- Closes round a small switch board so that a bumper can slide on it by 1 mm and not come off.
- Datum: the middle of a row of three bolts at the board's rear, half way up the board. The bumper moves towards the bolts.
- Board: 1.6 thick, 15.2 wide. Two ears widen it to 18.4, from 11.9 to 14.5 mm ahead; the bumper must rest against their rear edges, which have 0.6 mm radii in the corners.
- Bumper's tray: 16.6 wide, 1 thick, 0.2 below the board; from 11.95 mm ahead it is 18.6 wide and 1.8 thick. Its neck, 6 wide and 1.2 long, enters from the front and ends in a head 8.8 wide, whose front is 13.65 mm ahead.
- Bolt heads: 3.8 across, 2 high, at 5 mm pitch.
- The switch's tabs rise 0.15 mm above the board, up to 4.4 mm to either side of the middle.
- Fitted from above, by hand, without tools. 20,000 a year, indoors.

Fitting by hand from above suggests a clip. The sleeve is an upturned channel of ABS, 12 mm long and 18.8 wide, whose lips, about 0.4 mm deep, snap under the tray's edges. A groove along its top thins the roof to 1.15 mm there, so that the sides can spring open.

Windows at the front corners let the board's ears through. The side walls behind them come to rest on the ears and hold the bumper back. A 0.5 mm chamfer on each wall clears the radius in the ear's corner, so the wall lands flat. A slot in the front, 6.2 mm wide, passes the neck. The wall round it, 1.1 mm thick, drops in ahead of the neck's head and so ties the sleeve to the bumper.

The rear edge is 2.8 mm from the bolts. After 1 mm of travel a straight edge would run into the bolt heads, which reach 1.9 mm, so the edge is hollowed by 2.4 mm. The inside is drawn lengthwise with 0.6° of draft, and the lips need no slide.

The part in CadQuery (millimetres):

```python
"""Switch sleeve. Clips over the switch board on to the bumper's tray; the groove along its top lets it spring open.

x = 0 lies 24.7 behind the bolts, and the bumper moves towards +x; y = 0 and z = 0 are the datum's.
"""

import math
import cadquery as cq

DRAFT = 0.6
PCB_T = 1.6
WEB_T = 1.5
SLEEVE_FRONT, SLEEVE_REAR, SLEEVE_SCOOP, SLEEVE_HALF = -39.5, -27.5, 2.4, 9.4
SLEEVE_TOP, SLEEVE_LEDGE, SLEEVE_BOTTOM, PAD_HALF, GROOVE_W = 3.3, 2.3, -2.9, 8.4, 2
WINDOW_X, WINDOW_Y, SLEEVE_WALL, PAD_BLEND = -36.6, 6, 1.1, 0.8
GUIDE_PLAY = 0.2
TRAY_HALF = 8.3
TRAY_T = 1
SLEEVE_LIP = 0.4
NECK_HALF = 3
GUIDE_Z = PCB_T / 2 + GUIDE_PLAY
MODULE_HALF = 7.6
EAR_RELIEF, EAR_RELIEF_Z = 0.5, (-GUIDE_Z - 0.1, GUIDE_Z + 0.1)

# the sleeve's rear end, looking forwards: sketches are in (-y, z)
REAR = cq.Plane(origin=(SLEEVE_REAR, 0, 0), xDir=(0, -1, 0), normal=(-1, 0, 0))


def rect(half, z0, z1):
    """Corners of a rectangle centred on y = 0."""
    return [(-half, z0), (half, z0), (half, z1), (-half, z1)]


def prism(points, end, radius=0):
    """Extrudes a convex outline from the rear end forwards, narrowing by the draft; the radius rounds its top corners."""
    sketch = cq.Sketch().polygon([*points, points[0]])
    if radius:
        sketch = sketch.vertices(">Y").fillet(radius).reset()
    return cq.Workplane(REAR).placeSketch(sketch).extrude(SLEEVE_REAR - end, taper=DRAFT)


def block(x0, x1, y0, y1, z0, z1):
    return cq.Workplane("XY").box(x1 - x0, y1 - y0, z1 - z0, centered=False).translate((x0, y0, z0))


def sleeve_scoop():
    """What lies behind the sleeve's hollow rear edge, which clears the bolt heads."""
    return (
        cq.Workplane("XY", origin=(0, 0, SLEEVE_BOTTOM - 1))
        .moveTo(SLEEVE_REAR, -PAD_HALF + 0.6)
        .threePointArc((SLEEVE_REAR - SLEEVE_SCOOP, 0), (SLEEVE_REAR, PAD_HALF - 0.6))
        .close()
        .extrude(SLEEVE_TOP - SLEEVE_BOTTOM + 2)
    )


def sleeve_room(end):
    """The sleeve's inside: lip, groove for the tray, guide for the board, and room for its parts."""
    guide, tray, tray_z = MODULE_HALF + GUIDE_PLAY + 0.1, TRAY_HALF + 0.15, -GUIDE_Z - TRAY_T - 0.1
    lip = TRAY_HALF - SLEEVE_LIP + 0.05
    middle = (tray_z + 0.1 - GUIDE_Z) / 2
    # the lip's lead-in, its slopes carried on into the groove
    lead_in = [
        (-tray + 0.1, SLEEVE_BOTTOM - 1), (tray - 0.1, SLEEVE_BOTTOM - 1), (tray - 0.1, SLEEVE_BOTTOM),
        (lip - 0.4, tray_z + 0.4), (-lip + 0.4, tray_z + 0.4), (-tray + 0.1, SLEEVE_BOTTOM),
    ]
    # room for parts on one side of the spring groove, its slopes carried on into the guide
    parts = prism(
        [(WINDOW_Y + 0.8, GUIDE_Z - 0.8), (WINDOW_Y, GUIDE_Z + 0.9),
         (GROOVE_W / 2 + 1.4, GUIDE_Z + 0.9), (GROOVE_W / 2 + 0.2, GUIDE_Z - 0.4)],
        end,
    )
    return (
        prism(rect(tray, tray_z, 0.1 - GUIDE_Z), end)
        .union(prism(rect(lip, SLEEVE_BOTTOM - 1, middle), end))
        .union(prism(lead_in, end))
        .union(prism(rect(guide, middle, GUIDE_Z + 0.05), end))
        .union(parts)
        .union(parts.mirror("XZ"))
        .union(prism(rect(4, 0, GUIDE_Z + 0.25), end))
    )


def ear_relief():
    """A chamfer on a side wall of the sleeve clears the router's radius, so that the wall stops flat on the board's ear."""
    run = GUIDE_PLAY + EAR_RELIEF
    return (
        cq.Workplane("XY", origin=(0, 0, EAR_RELIEF_Z[0]))
        .polyline([(WINDOW_X, MODULE_HALF), (WINDOW_X + run, MODULE_HALF), (WINDOW_X, MODULE_HALF + run)])
        .close()
        .extrude(EAR_RELIEF_Z[1] - EAR_RELIEF_Z[0])
    )


wall_x = SLEEVE_FRONT + SLEEVE_WALL

# body, with a pad on each side of the groove
pad = prism(
    [(GROOVE_W / 2 - 0.5, SLEEVE_LEDGE - 0.8), (PAD_HALF, SLEEVE_LEDGE - 0.8),
     (PAD_HALF, SLEEVE_TOP), (GROOVE_W / 2 + 0.1, SLEEVE_TOP)],
    SLEEVE_FRONT,
    0.5,
)
sleeve = (
    prism(rect(SLEEVE_HALF, SLEEVE_BOTTOM, SLEEVE_LEDGE), SLEEVE_FRONT, 0.5)
    .union(prism(rect(PAD_HALF / 2, 0, SLEEVE_LEDGE + 0.1), SLEEVE_FRONT))
    .union(pad)
    .union(pad.mirror("XZ"))
)

sleeve = sleeve.cut(sleeve_room(wall_x)).cut(sleeve_scoop())

# the pads' front edges are blended, except over the neck
blend_x, blend_z = SLEEVE_FRONT + PAD_BLEND, SLEEVE_TOP - PAD_BLEND - 0.1
blend = (
    cq.Workplane("XZ", origin=(0, -NECK_HALF, 0))
    .moveTo(SLEEVE_FRONT, blend_z)
    .threePointArc(
        (blend_x - PAD_BLEND * math.sqrt(0.5), blend_z + PAD_BLEND * math.sqrt(0.5)),
        (blend_x, blend_z + PAD_BLEND),
    )
    .lineTo(blend_x, SLEEVE_TOP)
    .lineTo(SLEEVE_FRONT, SLEEVE_TOP)
    .close()
    .extrude(SLEEVE_HALF - NECK_HALF)
)

# windows for the board's ears
window = block(SLEEVE_FRONT, WINDOW_X, WINDOW_Y, SLEEVE_HALF + 1, SLEEVE_BOTTOM - 1, GUIDE_Z + 0.1)

for tool in (blend, window, ear_relief()):
    sleeve = sleeve.cut(tool).cut(tool.mirror("XZ"))

sleeve = sleeve.cut(block(SLEEVE_FRONT, wall_x, -WINDOW_Y, WINDOW_Y, SLEEVE_BOTTOM - 1, -GUIDE_Z))
sleeve = sleeve.cut(block(SLEEVE_FRONT, wall_x, -NECK_HALF - 0.1, NECK_HALF + 0.1, -GUIDE_Z, WEB_T / 2))

result = sleeve
```
